- Locks an eccentric sleeve in its housing, so that the worm inside keeps its setting against the wheel of a rotary table.
- Datum: the sleeve's axis, which lies level; heights run upwards from it.
- Sleeve: 55.97 mm across, smooth at this place.
- Housing: an upright 22 mm bore whose axis passes 34.6 mm beside the sleeve's axis. It opens at 46 mm, ends at 0 and breaks into the sleeve's bore. An M10 thread, 21 mm deep, continues below it.
- Tightened from above with one M10 × 70 socket screw and a 20 mm washer. The screw's head must stay below the work surface, at 88 mm.
- The worm tries to turn the sleeve with up to 3,600 N × tan 20° × 6.8 mm = 9 Nm.
- Slackened whenever the worm is taken out of mesh; the sleeve must then turn freely.
- Coolant and chips. Yearly number: 40.

A screw pressing directly on the sleeve would mark it and could shift its setting. This cotter grips with a curved saddle instead, cut to the sleeve's own radius.

It is a C45 pin, 21.9 mm across and 45 mm long, which slides in the 22 mm bore. The saddle touches the sleeve between 6 and 15 mm above its axis, where the surface slopes. Drawing the cotter down therefore wedges it between the sleeve and the far wall of the bore.

The lower end stands 6 mm above the bore's floor and the top 5 mm above its mouth. Neither the end nor the washer can touch the housing before the saddle grips. The screw's head ends at 63 mm, well under the work surface.

The 11 mm hole leaves the M10 screw 1 mm of play, so the cotter can settle on the sleeve. About 1.4 mm of wall remains between hole and saddle at the lower edge.

It is turned and drilled, the saddle is milled, and the part is blackened.

The part in build123d (millimetres):

```python
"""Cotter. Its own axis is the z axis; z = 0 is the work surface, so the sleeve's axis lies at z = -88, x = -34.6, along y."""

import math
from collections import namedtuple
from build123d import *

Turned = namedtuple("Turned", "outside inside grooves", defaults=((), ()))  # (radius, z) outlines; grooves as (root diameter, z, width)
PY = (0, 1, 0)
UP = (Align.CENTER, Align.CENTER, Align.MIN)


def polar(r, angle, *z):
    return (r * math.cos(math.radians(angle)), r * math.sin(math.radians(angle)), *z)


def tan(angle):
    return math.tan(math.radians(angle))


def steps(z, *rungs, edge=0.5):
    """Outline of a stepped shaft from (diameter, end) rungs, with its edges broken; of a bore, if edge is negative."""
    points, sizes = [], [None, *(d for d, _ in rungs), None]
    for before, (d, end), after in zip(sizes, rungs, sizes[2:]):
        first, last = (edge * bool(d and (other is None or (d - other) / edge > 2)) for other in (before, after))
        points += [(d / 2 - first, z), (d / 2, z + abs(first)), (d / 2, end - abs(last)), (d / 2 - last, end)]
        z = end
    return list(dict.fromkeys(points))


class WormPair:
    """A right-hand worm and its throated wheel, 20 degrees."""

    def __init__(self, module, starts, teeth, helix, length, face, shift=0, backlash=0.2):
        self.module, self.starts, self.teeth, self.helix, self.length, self.face = module, starts, teeth, helix, length, face
        self.shift, self.backlash, self.ratio = shift, backlash, starts / teeth
        self.lead = math.pi * module * starts / math.cos(math.radians(helix))
        self.worm_r, self.wheel_r = self.lead / tan(helix) / math.tau, self.lead / self.ratio / math.tau
        self.centres = self.worm_r + self.wheel_r + shift * module
        self.worm_d, self.wheel_d = 2 * (self.worm_r + module), 2 * (self.wheel_r + (1 + shift) * module)
        self.depth = 2.25 * module
        self.root_width = self.lead / starts / 2 - 2.5 * module * tan(20)


SLIP = 0.03
TABLE_GEAR = WormPair(4, 1, 90, 5, 56, 24, shift=-0.75)
ECCENTRIC = 7
ECCENTRIC_ANGLE = 255
SLEEVE_D = 56
SLEEVE_W = -88
WORM_U = TABLE_GEAR.centres
SLEEVE_U = WORM_U - polar(ECCENTRIC, ECCENTRIC_ANGLE)[0]
COTTER_U = 237
COTTER_D = 22
COTTER_TOP = -37


def frame(at, z, x=None):
    return Location(Plane(at, x_dir=x, z_dir=z))


def rod(at, along, d, length, mode=Mode.ADD):
    with Locations(frame(at, along)):
        return Cylinder(d / 2, length, align=UP, mode=mode)


def spin(points, mode=Mode.ADD):
    with BuildSketch(Plane.XZ) as section:
        with BuildLine():
            Polyline(*points, close=True)
        make_face()
    revolve(section.sketch, Axis.Z, mode=mode)


def turn(shape):
    (_, z0), (_, z1) = shape.outside[0], shape.outside[-1]
    spin([(0, z0), *shape.outside, (0, z1)])
    if shape.inside:
        spin([(0, shape.inside[0][1]), *shape.inside, (0, shape.inside[-1][1])], Mode.SUBTRACT)
    for d, z, width in shape.grooves:
        spin([(d / 2, z), (d, z), (d, z + width), (d / 2, z + width)], Mode.SUBTRACT)


COTTER = Turned(steps(SLEEVE_W + 6, (COTTER_D - 0.1, COTTER_TOP)), steps(SLEEVE_W + 6, (11, COTTER_TOP), edge=-0.3))
COTTER_SADDLE = (SLEEVE_U - COTTER_U, SLEEVE_W, (SLEEVE_D - SLIP) / 2)

x, z, r = COTTER_SADDLE
with BuildPart() as cotter:
    turn(COTTER)
    rod((x, -COTTER_D, z), PY, 2 * r, 2 * COTTER_D, Mode.SUBTRACT)  # saddle on the sleeve

result = cotter.part
```
